Printers tighten the screen into its clamp by hand, often with inky fingers. This is the grip on the clamp's screw; two sit side by side, 130 mm apart. Heights are from the grip's lower end.

- The steel screw has a hexagon head, 12 mm across flats, from 8 to 14.5 mm up. Below it is a 7.2 mm shank down to 5.5 mm, then M8 thread, which runs on out of the grip.
- The grip must never turn or slip on the screw.
- Working torque is 1.4 N m, in both directions.
- At the end of travel the lower end lands on the clamp's steel lip. The part that is gripped must not touch it.
- It meets ink, mild solvent and damp cloths.
- 16,000 a year.

With 16,000 a year a mould pays, and moulding PA6 straight over the screw's head locks the two together. The hexagon takes the torque, and 2.5 mm of nylon beneath it stops the screw from pulling out.

The grip is a star of 40 mm with six lobes. 1.4 N m then needs about 35 N from finger and thumb, and the hollows between the lobes help wet hands. The lobes begin 6 mm above the lower end, so an 18 mm hub meets the lip and keeps them clear of it.

The star is cored from below to walls of about 2.5 mm, which cool evenly, with 1 degree of draft. The hub is hollow round the screw for 5.5 mm, so the mould's core can reach up and close on the end of the thread. The upper edge is rounded to 1.5 mm for the hand.

The part in FreeCAD (millimetres):

```python
"""Knob."""

import math
import FreeCAD as App
import Part
from FreeCAD import Vector

M8 = 8
KNOB_D, KNOB_H, KNOB_LOBES, KNOB_WALL, HUB_D, HUB_H, DRAFT = 40, 17, 6, 2.5, 18, 6, 1
SCALLOP_AT, SCALLOP_R, LOBE_R = 26, 9.5, 3.5
STUD_L, STUD_WIRE = 40, 7.2
STUD_HEX, STUD_HEX_Z, STUD_HEX_H = 12, 8, 6.5
HUB_RECESS = STUD_HEX_Z - KNOB_WALL  # the thread runs up to its floor
SPIGOT_D, SPIGOT_L, RIVET_D, RIVET_H = 5, 2.2, 7.5, 1.2
SPIGOT_BLANK = SPIGOT_L + RIVET_H * (RIVET_D / SPIGOT_D) ** 2
DOWN = Vector(0, 0, -1)


def polar(radius, angle):
    return Vector(radius * math.cos(angle), radius * math.sin(angle), 0)


def clamp_screw_blank():
    """As headed and rolled, before its spigot is riveted. The knob's hub stands on z = 0."""
    corner = STUD_HEX / 2 / math.cos(math.pi / 6)
    points = [polar(corner, i * math.pi / 3) + Vector(0, 0, STUD_HEX_Z) for i in range(6)]
    head = Part.Face(Part.makePolygon(points + points[:1])).extrude(Vector(0, 0, STUD_HEX_H))
    wire = Part.makeCylinder(STUD_WIRE / 2, STUD_HEX_Z)
    thread = Part.makeCylinder(M8 / 2, HUB_RECESS + STUD_L, Vector(0, 0, HUB_RECESS), DOWN)
    spigot = Part.makeCylinder(SPIGOT_D / 2, STUD_L + SPIGOT_BLANK, Vector(0, 0, 0), DOWN)
    return head.multiFuse([wire, thread, spigot]).removeSplitter()


def lobes(less, z):
    """The grip's outline at height z, drawn in by less, with its corners rounded."""
    rim, scallop, lobe = KNOB_D / 2 - less, SCALLOP_R + less, LOBE_R - less
    # centres of the corner arcs, as seen from the axis and from the scallop
    reach = rim - lobe
    a = math.acos((reach**2 + SCALLOP_AT**2 - (scallop + lobe) ** 2) / (2 * reach * SCALLOP_AT))
    b = math.atan2(-reach * math.sin(a), SCALLOP_AT - reach * math.cos(a))
    pitch = 2 * math.pi / KNOB_LOBES
    edges = []
    for i in range(KNOB_LOBES):
        at, after = i * pitch, (i + 1) * pitch
        c0, c1, c2 = polar(reach, at - a), polar(reach, at + a), polar(reach, after - a)
        start = c0 + polar(lobe, at - b)
        p1 = c1 + polar(lobe, at + b)
        p2 = polar(rim, at + a)
        p3 = polar(rim, after - a)
        p4 = c2 + polar(lobe, after - b)
        edges += [
            Part.Arc(start, polar(SCALLOP_AT - scallop, at), p1).toShape(),
            Part.Arc(p1, c1 + polar(lobe, at + (a + b) / 2), p2).toShape(),
            Part.Arc(p2, polar(rim, at + pitch / 2), p3).toShape(),
            Part.Arc(p3, c2 + polar(lobe, after - (a + b) / 2), p4).toShape(),
        ]
    outline = Part.Wire(edges)
    outline.translate(Vector(0, 0, z))
    return outline


def star(inset, height):
    """The knob's lobed grip with its draft, on z = HUB_H."""
    bottom = lobes(inset, HUB_H)
    top = lobes(inset + height * math.tan(math.radians(DRAFT)), HUB_H + height)
    return Part.makeLoft([bottom, top], True, True)


def edges_at(shape, z):
    return [e for e in shape.Edges if abs(e.CenterOfMass.z - z) < 0.1]


knob = star(0, KNOB_H - HUB_H)
knob = knob.makeFillet(1.5, edges_at(knob, KNOB_H))
knob = knob.cut(star(KNOB_WALL, KNOB_H - HUB_H - KNOB_WALL))  # cored from below
hub = Part.makeCone(HUB_D / 2, HUB_D / 2 + KNOB_H * math.tan(math.radians(DRAFT)), KNOB_H - KNOB_WALL)
knob = knob.fuse(hub).removeSplitter()
knob = knob.makeFillet(1, edges_at(knob, 0))
knob = knob.cut(Part.makeCone(HUB_D / 2 - KNOB_WALL, HUB_D / 2 - KNOB_WALL - 0.2, HUB_RECESS))
knob = knob.makeFillet(0.7, edges_at(knob, KNOB_H - KNOB_WALL))
knob = knob.cut(clamp_screw_blank()).removeSplitter()

result = knob
Part.show(result)
```
